This is the cup that holds the thigh stump of an above-knee artificial leg by suction and passes the wearer's weight, up to 125 kg, to the knee; 250 a year are needed, each to one wearer's measurements. Heights count from its flat underside. There it stands on a 69 mm plate, held by four M6 screws on a 36 mm square that run in steel sleeves 8 mm across and 15 mm long, round a 24 mm pilot; the screws pull on a disc inside the cup, 62 mm across and 8.5 mm thick, which is glued in and covered by a glued rubber sheet, so that the suction doesn't leak through the screws' holes. A suction valve with a 39 mm flange and a 30 mm shank sits 77 mm up, 40 mm forward and 77 mm to the inner side, facing inward, 24 degrees to the front and 7 degrees down. The knee can put 155 N m into the underside, and skin and sweat touch the inside.

No two sockets are alike, so a mould would serve once. I print it in PA12 nylon from the wearer's measurements and lacquer it.

The wall is 4 mm where it only holds the stump. Toward the bottom it grows inward to between 8 mm, at the sloping front, and 11 mm, at the back, because the load enters there through a plate much smaller than the cup. The floor is 15 mm thick, as long as the steel sleeves, so the screws clamp steel and the nylon can't creep away under them. The sleeves' holes are 8.3 mm, and a recess of 62.4 mm centres the disc.

The valve needs a flat seat on a curved wall. I add a round boss with a flat face for the flange, level with the skin at its middle. The wall curves away from it, so the boss stands out by up to 3 mm at the front and back; where the skin is higher, a 39.6 mm cut clears the flange. A 30.4 mm hole takes the shank. The brim is low at the groin and rises toward the hip, where the cup must hold the leg sideways. 155 N m bends the 4 mm wall, about 138 mm across, with under 3 MPa.

The part in CadQuery (millimetres):

```python
"""Socket. Heights count from the knee's axis, so its flat underside lies at z = 45; the front is at -x and the inner side at -y."""

import math
import cadquery as cq

# height, then the outline's reach: x0, x1, y0, y1
SOCKET_ROWS = [(45, -32, 32, -32, 32), (53, -42, 42, -45, 36), (65, -56, 50, -59, 42), (82, -72, 53, -71, 52), (105, -83, 54, -79, 58),
               (135, -80, 60, -86, 58), (175, -72, 70, -95, 58), (215, -65, 83, -104, 60), (245, -63, 99, -115, 63),
               (290, -68, 114, -120, 74), (350, -72, 118, -118, 84)]
SOCKET_WALL, SOCKET_FLOOR, SOCKET_BUILD_UP = 4, 15, (7, 7, 7, 5, 2)  # the wall grows inward by so much in the lowest rows, where the load enters
PLATE_SLEEVE = (6.4, 8, SOCKET_FLOOR)
BRIM = [(-140, 296), (-85, 290), (-20, 300), (45, 328), (110, 342)]  # across and high: low at the groin, high at the hip
PLATE_SQUARE = 36
ANCHOR_D = 62
ANCHOR_T = 8.5
ANCHOR_PILOT = 24
VALVE_AT, VALVE_TURN, VALVE_DIP = (-40, -77, 122), -24, 7  # where the valve's flange lies, and how it faces
VALVE_FLANGE = 39
VALVE_SHANK = 30
VALVE_DEEP = 7


def section(z, x0, x1, y0, y1, mid):
    """The outline at height z: two half ellipses that meet at y = mid, through points at even steps along them."""
    x, half, edges = (x0 + x1) / 2, (x1 - x0) / 2, []
    for high in (y1 - mid, y0 - mid):
        turns = [k * math.pi / 400 for k in range(401)]
        fine = [cq.Vector(x + half * math.cos(t), mid + high * math.sin(t), z) for t in turns]
        run = [0]
        for a, b in zip(fine, fine[1:]):
            run.append(run[-1] + (b - a).Length)
        points, i = [fine[0]], 0
        for k in range(1, 12):
            s = run[-1] * k / 12
            while run[i + 1] <= s:
                i += 1
            points.append(fine[i] + (fine[i + 1] - fine[i]) * ((s - run[i]) / (run[i + 1] - run[i])))
        points.append(fine[-1])
        ways = [cq.Vector(0, math.copysign(run[-1] / 12, way * high), 0) for way in (1, -1)]
        edges.append(cq.Edge.makeSpline(points, tangents=ways, parameters=list(range(13)), scale=False))
    return cq.Wire.assembleEdges(edges)


def even(rows):
    """Rows at even steps, on curves that pass through the given ones and never overshoot them: a loft through uneven sections bulges."""
    steps = [math.hypot(b[0] - a[0], max(abs(v - u) for u, v in zip(a[1:5], b[1:5]))) for a, b in zip(rows, rows[1:])]
    rates = [[(v - u) / h for u, v in zip(a, b)] for a, b, h in zip(rows, rows[1:], steps)]
    slopes = [rates[0], *([2 * p * q / (p + q) if p * q > 0 else 0 for p, q in zip(a, b)] for a, b in zip(rates, rates[1:])), rates[-1]]
    out, count = [], min(max(round(sum(steps) / 10), 18), 32)
    for i in range(count):
        s, k = i * sum(steps) / (count - 1), 0
        while k < len(steps) - 1 and s > steps[k]:
            s, k = s - steps[k], k + 1
        t, h = s / steps[k], steps[k]
        out.append([(1 + 2 * t) * (1 - t) ** 2 * a + t * (1 - t) ** 2 * h * p + t * t * (3 - 2 * t) * b + t * t * (t - 1) * h * q
                    for a, b, p, q in zip(rows[k], rows[k + 1], slopes[k], slopes[k + 1])])
    return out


def inside(rows, wall, past=1.0):
    """Rows of the room within a wall square to the surface; the room runs past both ends."""
    out = []
    for k, r in enumerate(rows):
        below, above = rows[max(k - 1, 0)], rows[min(k + 1, len(rows) - 1)]
        slopes = [(above[i] - below[i]) / (above[0] - below[0]) for i in range(1, 5)]
        sides = [r[i] + wall * math.hypot(1, slopes[i - 1]) * (1 if i % 2 else -1) for i in range(1, 5)]
        out.append((r[0], *sides, r[5]))
    out[0] = (out[0][0] - past, *out[0][1:])
    out[-1] = (out[-1][0] + past, *out[-1][1:])
    return out


def body(rows):
    """A smooth upright solid through rows (z, x0, x1, y0, y1, mid)."""
    return cq.Workplane(obj=cq.Solid.makeLoft([section(*r) for r in even(rows)]))


VALVE_PLACE = cq.Location(VALVE_AT, (0, 0, 1), VALVE_TURN) * cq.Location((0, 0, 0), (1, 0, 0), 90 + VALVE_DIP)
SOCKET_Z = SOCKET_ROWS[0][0]

rows = [(*row, (row[3] + row[4]) / 2) for row in SOCKET_ROWS]
build_up = SOCKET_BUILD_UP + (0,) * (len(rows) - len(SOCKET_BUILD_UP))
inner = [(z, x0 + more, x1 - more, y0 + more, y1 - more, mid) for (z, x0, x1, y0, y1, mid), more in zip(rows, build_up)]
floor = SOCKET_Z + SOCKET_FLOOR

# the shell, with a seat for the anchor in its floor
above_anchor = cq.Workplane("XY", origin=(0, 0, floor + ANCHOR_T)).box(400, 400, 400 - floor - ANCHOR_T, centered=(True, True, False))
room = body(inside(inner, SOCKET_WALL)).intersect(above_anchor)
anchor_seat = cq.Workplane("XY", origin=(0, 0, floor)).circle((ANCHOR_D + 0.4) / 2).extrude(2 * ANCHOR_T)
socket = body(rows).cut(room).cut(anchor_seat)

# the brim
over_brim = (
    cq.Workplane("YZ", origin=(-150, 0, 0))
    .moveTo(*BRIM[0])
    .spline(BRIM[1:], includeCurrent=True)
    .lineTo(BRIM[-1][0], 400)
    .lineTo(BRIM[0][0], 400)
    .close()
    .extrude(300)
)
socket = socket.cut(over_brim)

# the valve's boss, the recess for its flange and the hole for its shank
boss = (
    cq.Workplane("XZ")
    .polyline([
        (0, -VALVE_DEEP),
        (VALVE_FLANGE / 2 - 2, -VALVE_DEEP),
        (VALVE_FLANGE / 2 + 2.5, -VALVE_DEEP + 2),
        (VALVE_FLANGE / 2, 0),
        (0, 0),
    ])
    .close()
    .revolve(360, (0, 0, 0), (0, 1, 0))
)
flange_recess = cq.Workplane("XY").circle((VALVE_FLANGE + 0.6) / 2).extrude(12)
shank_hole = cq.Workplane("XY", origin=(0, 0, 1)).circle((VALVE_SHANK + 0.4) / 2).extrude(-2 * VALVE_DEEP)
socket = (
    socket
    .union(cq.Workplane(obj=boss.val().moved(VALVE_PLACE)))
    .cut(cq.Workplane(obj=flange_recess.val().moved(VALVE_PLACE)))
    .cut(cq.Workplane(obj=shank_hole.val().moved(VALVE_PLACE)))
)

# holes through the floor: the plate's sleeves and the anchor's pilot
underside = (0, 0, SOCKET_Z - 1)
sleeve_holes = (
    cq.Workplane("XY", origin=underside)
    .rarray(PLATE_SQUARE, PLATE_SQUARE, 2, 2)
    .circle((PLATE_SLEEVE[1] + 0.3) / 2)
    .extrude(SOCKET_FLOOR + 2)
)
pilot_hole = cq.Workplane("XY", origin=underside).circle((ANCHOR_PILOT + 0.4) / 2).extrude(SOCKET_FLOOR + 2)

result = socket.cut(sleeve_holes).cut(pilot_hole)
```
